- The rigid inside of a small free roller, nine to a robot wheel; 2,700 a year.
- Datum: the roller's own axis and its middle.
- It turns on a fixed steel pin, 1 mm across, between two flat thrust faces 10 mm either side of the middle. Each face is 3.5 mm across, round the pin. End play: 0.2 to 0.5 mm at each end.
- It carries a 17 mm long rubber heat-shrink tube, centred. The tube slides on with an 8 mm bore, would shrink to 4 mm if free, and is 0.7 mm thick in place. It must not creep off.
- The roller's axis passes 17.65 mm from the wheel's axle, at 45° to it. The tube's outside must follow a 44 mm wheel circle over ±20° of wheel rotation.
- Load: up to 12 N across the axis or 12 N along it, at up to 15 turns a second in short runs.
- Dry indoor floors with dust, up to 35 °C.

The wheel circle sets the crown. At the middle the tread's radius is 22 - 17.65 = 4.35 mm; less 0.7 mm of rubber, the core is 7.3 mm across, and the tube slides over it. An arc that falls to about 5.7 mm near the tread's ends keeps the wheel's radius within about 0.02 mm over the ±20°.

Each end of the barrel has a 0.6 mm chamfer. The tube shrinks in behind these shoulders, which keep it from creeping off.

Necks of 4 mm carry the thrust. The core is 19.5 mm long, which leaves 0.25 mm of play at each end. The bearing ring, from 1.6 to 3.5 mm across, has 7.6 mm², so 12 N gives 1.6 MPa. That suits PLA with a dry PTFE film, which holds no dust as grease would; its wear is to be tested.

I print it upright on a brim, so that the crown comes out round. The bore is drilled to 1.2 mm from both ends, with small countersinks to lead the pin in.

The part in CadQuery (millimetres):

```python
"""Roller core."""

import cadquery as cq

ROLLER_D, SLEEVE_END_D, SLEEVE_L = 8.7, 6.9, 17
SLEEVE_WALL, SHOULDER = 0.7, 0.6  # the sleeve's ends shrink in behind the core's shoulders
CORE_L = 19.5
NECK_D = 4
CORE_BORE, CORE_LEAD = 1.2, 0.2  # drilled


def barrel(under=0):
    """The roller's crowned shape, so much under its diameter."""
    middle, end = (ROLLER_D - under) / 2, (SLEEVE_END_D - under) / 2
    return (
        cq.Workplane("XZ")
        .moveTo(end, -SLEEVE_L / 2)
        .threePointArc((middle, 0), (end, SLEEVE_L / 2))
        .lineTo(0, SLEEVE_L / 2)
        .lineTo(0, -SLEEVE_L / 2)
        .close()
        .revolve(360, (0, 0, 0), (0, 1, 0))
    )


def sleeve_seat():
    return barrel(2 * SLEEVE_WALL).faces("|Z").edges().chamfer(SHOULDER)


neck = cq.Workplane("XY").circle(NECK_D / 2).extrude(CORE_L / 2, both=True)

result = (
    sleeve_seat()
    .union(neck)
    .faces(">Z")
    .workplane()
    .cskHole(CORE_BORE, CORE_BORE + 2 * CORE_LEAD, 90)
    .faces("<Z")
    .workplane()
    .cskHole(CORE_BORE, CORE_BORE + 2 * CORE_LEAD, 90)
)
```
